Carries a small robot arm's shoulder on its turning base; 450 a year. Millimetres from the turning axis and the lower gear flange's top face; x forward, z up.
- Lower gear flange: 114 across, 82 pilot, twelve M5 on 100. Its motor, 80 over corners, rises to z 110; its plugs need access.
- Shoulder axis: along y at x 88, z 170.
- Shoulder gear flange: 112 across, 82 pilot, seated at y 33, eight M5 on 96; greased from outside.
- Arm cheeks: inner faces at y ±54. Outside −54, a ball bearing, 90 bore, 13 wide; an 80 mm motor passes through it.
- Stop ring: 172 seat at z 32, six M4 on 161.
- Two M6 buffers: y ±14, x 77, z 63, facing 29° above forward. Behind, the arm's buffers land 78 from the shoulder axis, 13° below level. 10 kN per pair.
- Tilt 255 N m.
- Cable harness: up through the foot behind the lower motor, 68 from the turning axis, and out through the ball bearing, beside the motor's end. Its hanger takes two M3 under the foot, its bracket two countersunk M4 through the barrel's end, its earth wire one M4 inside.

Two gears at right angles, each with its motor inside, make this a hollow body with seats on several sides. I sand-cast it in A356 and have it aged to T6 for the threads and the buffer blows. It parts on its middle plane, with 1.2° of draft both ways.

The neck has walls of mostly 6 to 7 mm and reaches up and forward into a 124 mm barrel on the shoulder axis. The barrel ends at y ±52, 2 mm inside the arm's cheeks. A 13 mm wall carries the shoulder gear, tapped right through.

On the other side the barrel runs out into a hollow trunnion. Its 82.5 mm bore lets the 80 mm motor slide in, and still leaves 3.75 mm of metal under the 90 mm bearing seat.

The front buffers stand on a thickened boss with a milled face. The rear ones land on a cast anvil 60 mm wide. A sloping window at the back, 70 × 52 mm, opens onto the lower motor's plugs. Grease reaches the shoulder gear by a drilled way from the barrel.

The part in CadQuery (millimetres):

```python
"""Turret. Here z counts from the robot's mounting face, 145 below the lower gear flange's top face."""

import cadquery as cq
from math import atan2, copysign, cos, dist, hypot, pi, radians, sin, tan

SHOULDER_X, SHOULDER_Z = 88, 315
SHOULDER = (SHOULDER_X, SHOULDER_Z)
CENTRE = (0, 0)
DRAFT = 1.2
STOCK = 2
LEAD_IN = 0.5
DRILL_POINT = 140
PITCH = {3: 0.5, 4: 0.7, 5: 0.8, 6: 1}
TAP_DRILL = {3: 2.5, 4: 3.3, 5: 4.2, 6: 5}
CLEAR = {4: 4.5}
COUNTERSINK = 9.2
GEAR_25 = {"length": 46, "case_circle": 96}
CYCLOID = {"length": 61, "case_circle": 100, "case_count": 12}
BEARINGS = {"6818": (90, 115, 13)}
GREASE_PLUG = 4
STOPS = {"shoulder": (-46, 151)}
BUFFER_D, BUFFER_HEIGHT, BUFFER_STUD, BUFFER_Y = 25, 20, 10, (-14, 14)  # a pair gives 6 mm under 10 kN, which is 30 J
ZERO_KEY = 4
ZERO_DEPTH = 2
DECK = 75
LOOP_R, LOOP_ANGLE = 68, 140
RING_Z = (172, 194)
RING_CIRCLE = 161
TURRET_FOOT_D, TURRET_FOOT_Z, TURRET_FLOOR = 172, 177, 190
HUB_D = 114
MOTOR_BORE = 82
TURN_FLANGE_THICK = 9
MOTOR_FLANGE_D = 112
MOTOR_FLANGE_THICK = 5
HUB_Z = DECK + CYCLOID["length"] + TURN_FLANGE_THICK
BARREL_R, BARREL_HALF, WALL = 62, 52, 6
SHOULDER_FACE = 84
SHOULDER_SEAT = SHOULDER_FACE - GEAR_25["length"] - MOTOR_FLANGE_THICK
SHOULDER_WALL, SHOULDER_BORE = 13, 82.5
SHOULDER_INLET = 45
SHOULDER_TIE = 225
NECK = [(188, -85, 85, 85, 2), (196, -84, 83, 81, 2), (204, -81, 77, 71, 2.4), (216, -79, 73, 60, 3.4), (232, -78, 78, 53, 4.6),
    (256, -77, 100, 50, 5), (286, -76, 124, 50, 5), (316, -75, 134, 50, 5)]
NECK_ROOM = [(TURRET_FLOOR, -77, 70, 67, 2.5), (204, -74, 68, 60, 2.7), (216, -72, 66, 53, 3.4), (232, -71, 70, 47, 4.6), (256, -70, 91, 44, 5),
    (286, -69, 115, 44, 5), (312, -68, 124, 44, 5)]
HATCH_SLOPE, HATCH_LEVEL, HATCH_AT = 37, 229, (119, 0)
HATCH_SIZE = (82, 76)
HATCH_WINDOW = (70, 52)
FRONT_BUFFER_R, REAR_BUFFER_R, REAR_BUFFER_ANGLE, ANVIL_HALF = 88, 78, 147, 30
TURRET_EARTH, TURRET_EARTH_LEVEL = (100, 18), 215
CHEEK_IN = 54
BOX_FRONT = 42
TONGUE_R, TONGUE_SEAT, TONGUE_HOLES = 37.5, -43, [(17, -6), (17, 6)]
HANGER_HOLES = [(10, -6), (10, 6)]


class Side:
    """A side that is worked on: points lie along u and v, levels along w, and out says which way it faces."""

    def __init__(self, u, v, w, out):
        self.u, self.v, self.w, self.out = cq.Vector(*u), cq.Vector(*v), cq.Vector(*w), out

    def at(self, point, level):
        return cq.Plane(self.u * point[0] + self.v * point[1] + self.w * level, self.u, self.w * self.out)


def tilted(angle):
    c, s = cos(radians(angle)), sin(radians(angle))
    return Side((c, 0, s), (0, 1, 0), (-s, 0, c), 1)


X, Y, Z = (1, 0, 0), (0, 1, 0), (0, 0, 1)
TOP, BOTTOM = Side(X, Y, Z, 1), Side(X, Y, Z, -1)
FAR, NEAR = Side(X, Z, Y, 1), Side(X, Z, Y, -1)
SLOPE = tilted(HATCH_SLOPE)


def polar(r, angle, at=CENTRE):
    return at[0] + r * cos(radians(angle)), at[1] + r * sin(radians(angle))


def circle(d, count=8, at=CENTRE):
    """Evenly spaced points that straddle the first axis."""
    return [polar(d / 2, (k + 0.5) * 360 / count, at) for k in range(count)]


def outline(points, corner=0):
    sketch = cq.Sketch().polygon([*points, points[0]])
    return sketch.vertices().fillet(corner) if corner else sketch


def prism(sketch, start, end):
    """A side view extruded from one y to a higher one."""
    return cq.Workplane("XZ", origin=(0, end, 0)).placeSketch(sketch).extrude(end - start)


def parted(sketch, half, edge=0):
    """A body that is drafted both ways from the parting; edge rounds its ends."""
    body = cq.Workplane("XZ").placeSketch(sketch).extrude(half, taper=DRAFT)
    if edge:
        body = body.faces("<Y").edges().fillet(edge)
    return body.union(body.mirror("XZ"))


def spun(points, place=TOP.at(CENTRE, 0)):
    """An outline of (radius, level) revolved about the normal of a plane."""
    section = cq.Plane(place.origin, place.xDir, place.xDir.cross(place.zDir))
    return cq.Workplane(section).polyline(points).close().revolve(360, (0, 0, 0), (0, 1, 0))


def flat(side, level, at, size, rise=STOCK + 2):
    return cq.Workplane(side.at(at, level)).rect(*size).extrude(rise)


def seat(side, d, top, floor, at=CENTRE, lead_in=False):
    r, depth = d / 2, abs(top - floor)
    mouth = [(r + LEAD_IN, 1), (r + LEAD_IN, 0), (r, -LEAD_IN)] if lead_in else [(r, 1)]
    return spun([(0, 1), *mouth, (r, -depth), (0, -depth)], side.at(at, top))


def spigot(side, d, top, floor, around, at=CENTRE, fit=True):
    r, depth = d / 2, abs(top - floor)
    mouth = [(r - LEAD_IN, 1), (r - LEAD_IN, 0), (r, -LEAD_IN)] if fit else [(r, 1)]
    return spun([*mouth, (r, -depth), (around / 2, -depth), (around / 2, 1)], side.at(at, top))


def slot(side, width, top, floor, a, b):
    start, end = side.at(a, floor).origin, side.at(b, floor).origin
    plane = cq.Plane((start + end) * 0.5, end - start, side.w * side.out)
    return cq.Workplane(plane).slot2D(dist(a, b) + width, width).extrude(abs(top - floor))


def drilling(kind, d, depth):
    """Diameter and full depth of the drill that goes first."""
    if kind == "tapped":
        return TAP_DRILL[d], depth + 3 * PITCH[d]
    if kind == "tapped through":
        return TAP_DRILL[d], depth + 2 * PITCH[d]
    return d, depth


def holes(side, kind, d, top, depth, points):
    r = d / 2
    drill, deep = drilling(kind, d, depth)
    point = 0 if kind == "flat" else drill / 2 / tan(radians(DRILL_POINT / 2))
    mouth = [(COUNTERSINK / 2, 1), (COUNTERSINK / 2, 0), (r, r - COUNTERSINK / 2)] if kind == "countersunk" else [(r, 1)]
    pilot = [(drill / 2, -depth), (drill / 2, -deep)] if drill < d else []
    section = [(0, 1), *mouth, (r, -depth), *pilot, (0, -deep - point)]
    return cq.Workplane().newObject([spun(section, side.at(p, top)).val() for p in points])


RING_SCREWS = circle(RING_CIRCLE, 6)


def running(steps):
    """Running totals, from 0."""
    run = [0]
    for step in steps:
        run.append(run[-1] + step)
    return run


def reached(run, s):
    """Index of the last running total that s has reached."""
    return sum(r <= s for r in run) - 1


def neck_section(z, back, front, half, full, count=36):
    """A full oval whose two halves lean in from the parting."""
    mid, reach, lean = (back + front) / 2, (front - back) / 2, half * tan(radians(2 * DRAFT))

    def fuller(v):
        return copysign(abs(v) ** (2 / full), v)

    turns = [k * pi / 400 - pi / 2 for k in range(801)]
    fine = [cq.Vector(mid + (reach - lean * abs(fuller(sin(t)))) * fuller(cos(t)), half * fuller(sin(t)), z) for t in turns]
    run = running((b - a).Length for a, b in zip(fine, fine[1:]))
    points = []
    for k in range(count):
        s = run[-1] * k / count
        i = reached(run, s)
        points.append(fine[i] + (fine[i + 1] - fine[i]) * ((s - run[i]) / (run[i + 1] - run[i])))
    return cq.Wire.assembleEdges([cq.Edge.makeSpline(points, periodic=True, parameters=list(range(count + 1)))])


def neck(rows, count=14):
    """A loft through evenly spaced sections on smooth curves through the rows."""
    steps = [hypot(b[0] - a[0], b[3] - a[3]) for a, b in zip(rows, rows[1:])]
    rates = [[(v - u) / h for u, v in zip(a, b)] for a, b, h in zip(rows, rows[1:], steps)]
    slopes = [rates[0], *([2 * p * q / (p + q) if p * q > 0 else 0 for p, q in zip(a, b)] for a, b in zip(rates, rates[1:])), rates[-1]]
    run, sections = running(steps), []
    for i in range(count):
        s = run[-1] * i / (count - 1)
        k = min(reached(run, s), len(steps) - 1)
        t, h = (s - run[k]) / steps[k], steps[k]
        weights = ((1 + 2 * t) * (1 - t) ** 2, t * t * (3 - 2 * t), t * (1 - t) ** 2 * h, t * t * (t - 1) * h)
        sections.append(neck_section(*(sum(w * v for w, v in zip(weights, values))
            for values in zip(rows[k], rows[k + 1], slopes[k], slopes[k + 1]))))
    return cq.Workplane(obj=cq.Solid.makeLoft(sections))


def on_slope(u, level, slope=SLOPE):
    point = slope.at((u, 0), level).origin
    return point.x, point.z


HATCH_SCREWS = [(HATCH_AT[0] + u, v) for u in (-34, 0, 34) for v in (-32, 32)]
SHOULDER_POINT = cq.Vector(SHOULDER_X, 0, SHOULDER_Z)
CHEST = tilted(90 - STOPS["shoulder"][1])
CHEST_U = CHEST.u.dot(SHOULDER_POINT) + FRONT_BUFFER_R
CHEST_LEVEL = CHEST.w.dot(SHOULDER_POINT) - BOX_FRONT - BUFFER_HEIGHT + 1
FRONT_BUFFERS = [(CHEST_U, y) for y in BUFFER_Y]
ANVIL = [polar(r, REAR_BUFFER_ANGLE - STOPS["shoulder"][0], SHOULDER) for r in (BARREL_R - 3, REAR_BUFFER_R + BUFFER_D / 2 + 3)]
TURRET_HANGER = (cq.Location((0, 0, 0), (0, 0, 1), LOOP_ANGLE) * cq.Location((HUB_D / 2 + 1, 0, TURRET_FOOT_Z))
    * cq.Location((0, 0, 0), (1, 0, 0), 180))
SHOULDER_TRUNNION = -CHEEK_IN - BEARINGS["6818"][2]
INLET, INLET_Y = tilted(SHOULDER_INLET - 90), SHOULDER_SEAT - SHOULDER_WALL / 2
INLET_U, INLET_LEVEL = INLET.u.dot(SHOULDER_POINT), INLET.w.dot(SHOULDER_POINT) + BARREL_R


def on_tongue(points):
    """Points of the harness bracket's foot, in the turret's side view."""
    return [polar(v, SHOULDER_TIE + 90, polar(TONGUE_R + u, SHOULDER_TIE, SHOULDER)) for u, v in points]


TURRET_CUTS = [
    # hub face
    flat(BOTTOM, HUB_Z, CENTRE, (124, 124), 5),
    # foot face
    spigot(BOTTOM, HUB_D + 2, TURRET_FOOT_Z - 4, TURRET_FOOT_Z, TURRET_FOOT_D + 8, fit=False),
    # ring seat
    spigot(BOTTOM, TURRET_FOOT_D - 0.2, TURRET_FOOT_Z, RING_Z[1] + 2, TURRET_FOOT_D + 8),
    # motor 1 bore
    seat(BOTTOM, MOTOR_BORE, HUB_Z, TURRET_FLOOR + 1, lead_in=True),
    # harness way
    slot(BOTTOM, 20, TURRET_FOOT_Z - 2 * STOCK - 2, TURRET_FLOOR + 1, polar(LOOP_R + 0.5, 182), polar(LOOP_R + 0.5, 200)),
    # gear 1 screws
    holes(BOTTOM, "tapped", 5, HUB_Z, 12, circle(CYCLOID["case_circle"], CYCLOID["case_count"])),
    # ring screws
    holes(BOTTOM, "tapped", 4, TURRET_FOOT_Z, 8.5, RING_SCREWS),
    # hanger screws
    holes(BOTTOM, "tapped", 3, TURRET_FOOT_Z, 8, [(TURRET_HANGER * cq.Location((x, y, 0))).toTuple()[0][:2] for x, y in HANGER_HOLES]),
    # barrel face
    seat(FAR, 2 * BARREL_R + 4, BARREL_HALF + STOCK, BARREL_HALF, SHOULDER),
    # gear 2 recess
    seat(FAR, MOTOR_FLANGE_D + 1, BARREL_HALF, SHOULDER_SEAT, SHOULDER),
    # motor 2 mouth
    seat(FAR, MOTOR_BORE, SHOULDER_SEAT, SHOULDER_SEAT - 1.2 * LEAD_IN, SHOULDER, lead_in=True),
    # gear 2 screws
    holes(FAR, "tapped through", 5, SHOULDER_SEAT, SHOULDER_WALL, circle(GEAR_25["case_circle"], at=SHOULDER)),
    # grease mouth
    holes(FAR, "drilled", TAP_DRILL[5], SHOULDER_SEAT, SHOULDER_WALL / 2 + 2.5, [polar(GEAR_25["case_circle"] / 2, SHOULDER_INLET, SHOULDER)]),
    # grease way
    holes(INLET, "drilled", TAP_DRILL[4], INLET_LEVEL, BARREL_R - GEAR_25["case_circle"] / 2, [(INLET_U, INLET_Y)]),
    # grease inlet
    holes(INLET, "tapped", GREASE_PLUG, INLET_LEVEL, 7, [(INLET_U, INLET_Y)]),
    # zero slot
    slot(FAR, ZERO_KEY, BARREL_HALF + 1, BARREL_HALF - ZERO_DEPTH, polar(54, 0, SHOULDER), polar(66, 0, SHOULDER)),
    # trunnion end
    flat(NEAR, SHOULDER_TRUNNION, SHOULDER, (100, 100)),
    # bearing seat
    spigot(NEAR, BEARINGS["6818"][0], SHOULDER_TRUNNION, -CHEEK_IN, 102, SHOULDER),
    # motor 2 way
    seat(NEAR, SHOULDER_BORE, SHOULDER_TRUNNION, WALL - BARREL_HALF, SHOULDER, lead_in=True),
    # motor 2 pilot
    seat(NEAR, MOTOR_BORE, SHOULDER_SEAT - SHOULDER_WALL - 1, SHOULDER_SEAT + 1, SHOULDER),
    # bracket screws
    holes(NEAR, "countersunk", CLEAR[4], -BARREL_HALF, BARREL_HALF + TONGUE_SEAT + 1, on_tongue(TONGUE_HOLES)),
    # hatch face
    flat(SLOPE, HATCH_LEVEL, HATCH_AT, (90, 120)),
    # hatch screws
    holes(SLOPE, "tapped", 4, HATCH_LEVEL, 11, HATCH_SCREWS),
    # earth seat
    holes(SLOPE, "flat", 12, TURRET_EARTH_LEVEL + 1, 1, [TURRET_EARTH]),
    # earth screw
    holes(SLOPE, "tapped", 4, TURRET_EARTH_LEVEL, 7.5, [TURRET_EARTH]),
    # buffer seat
    slot(CHEST, BUFFER_D + 2, CHEST_LEVEL + 9, CHEST_LEVEL, (CHEST_U, -ANVIL_HALF), (CHEST_U, ANVIL_HALF)),
    # buffers
    holes(CHEST, "tapped", 6, CHEST_LEVEL, BUFFER_STUD + 1, FRONT_BUFFERS),
]


def chest_pad(top, bottom):
    """The side view of the boss under the front buffers, between two levels."""
    half = BUFFER_D / 2 + 0.5
    return outline([on_slope(CHEST_U + u, CHEST_LEVEL + w, CHEST) for u, w in ((-half, top), (half, top), (half, bottom), (-half, bottom))], 3)


def turret_form():
    pad_end, foot_r = HATCH_AT[0] + HATCH_SIZE[0] / 2, TURRET_FOOT_D / 2 + STOCK
    # the back of the neck, and the hatch pad that stands 8 above it and ends in a bevel
    back = parted(outline([(-120, 170), (170, 170), (170, 340), on_slope(250, HATCH_LEVEL - 5), on_slope(30, HATCH_LEVEL - 5)]), 100)
    pad = parted(outline([(-120, 170), (150, 170), on_slope(pad_end + 130, HATCH_LEVEL - 101), on_slope(pad_end, HATCH_LEVEL + 3),
        on_slope(30, HATCH_LEVEL + 3)]), 100)
    form = neck(NECK).intersect(back.union(pad))
    for r, under in ((HUB_D / 2, HUB_Z - 2 * STOCK), (foot_r, TURRET_FOOT_Z - 2 * STOCK)):
        block = parted(outline([(-100, under), (100, under), (100, under + 80), (-100, under + 80)]), 100)
        form = form.union(spun([(0, under - 1), (r, under - 1), (r, RING_Z[1] - 0.5), (0, RING_Z[1] + r / 15)]).intersect(block))

    axis, fall = FAR.at(SHOULDER, 0), tan(radians(DRAFT))
    r, far = BARREL_R + 0.5, BARREL_HALF + STOCK
    barrel = (
        spun([(0, -BARREL_HALF), (r - BARREL_HALF * fall, -BARREL_HALF), (r, 0), (r - far * fall, far), (0, far)], axis)
        .faces("<Y").edges("%CIRCLE").fillet(1.5)
    )
    root, end = 1 - BARREL_HALF, SHOULDER_TRUNNION - STOCK
    trunnion = spun([(0, end), (97 / 2 - (root - end) * fall, end), (97 / 2, root), (0, root)], axis)
    anvil = outline([*ANVIL, on_slope(pad_end + 2, HATCH_LEVEL - 10), (ANVIL[0][0], ANVIL[0][1] - 20)], 3)
    return (
        form.union(barrel)
        .union(trunnion)
        .union(parted(anvil, ANVIL_HALF, 2))
        .union(parted(chest_pad(STOCK + 0.5, -8), ANVIL_HALF - 4, 2))
    )


def turret_room():
    pad_end, wall = HATCH_AT[0] + HATCH_SIZE[0] / 2, SHOULDER_SEAT - SHOULDER_WALL
    side_view = [(-120, 170), (170, 170), (170, 330), on_slope(250, HATCH_LEVEL - 12), on_slope(pad_end + 8, HATCH_LEVEL - 12),
        on_slope(pad_end - 2, HATCH_LEVEL - 8), on_slope(30, HATCH_LEVEL - 8)]
    bore, recess = MOTOR_BORE / 2 - STOCK, MOTOR_FLANGE_D / 2 - STOCK
    barrel = cq.Workplane("XZ", origin=(SHOULDER_X, 60, SHOULDER_Z)).circle(BARREL_R - 1).extrude(60 - wall)
    earth_boss = slot(SLOPE, 14, TURRET_EARTH_LEVEL + 0.5, TURRET_EARTH_LEVEL - 12, TURRET_EARTH, (TURRET_EARTH[0], 60))
    motor_room = spun([(0, -75), (SHOULDER_BORE / 2 - STOCK, -75), (SHOULDER_BORE / 2 - STOCK, -50), (BARREL_R - 7, -41),
        (BARREL_R - 7, wall), (bore, wall), (bore, SHOULDER_SEAT + STOCK), (recess, SHOULDER_SEAT + STOCK), (recess, 60), (0, 60)],
        FAR.at(SHOULDER, 0))
    tongue = prism(outline(on_tongue([(6, -15), (27, -15), (27, 15), (6, 15)]), 3), -60, TONGUE_SEAT)
    hub_bore = cq.Workplane("XY", origin=(0, 0, HUB_Z - 10)).circle(bore).extrude(TURRET_FLOOR + 5 - (HUB_Z - 10))
    window = (
        cq.Workplane(SLOPE.at(HATCH_AT, HATCH_LEVEL - 14))
        .placeSketch(cq.Sketch().rect(*HATCH_WINDOW).vertices().fillet(8))
        .extrude(22)
    )
    return (
        neck(NECK_ROOM)
        .intersect(prism(outline(side_view), -100, 100))
        .cut(barrel)
        .cut(prism(chest_pad(1, -18), -ANVIL_HALF, ANVIL_HALF))
        .cut(earth_boss)
        .union(motor_room)
        .cut(tongue)
        .union(hub_bore)
        .union(window)
    )


turret = turret_form().cut(turret_room())
for cut in TURRET_CUTS:
    turret = turret.cut(cut)

result = turret
```
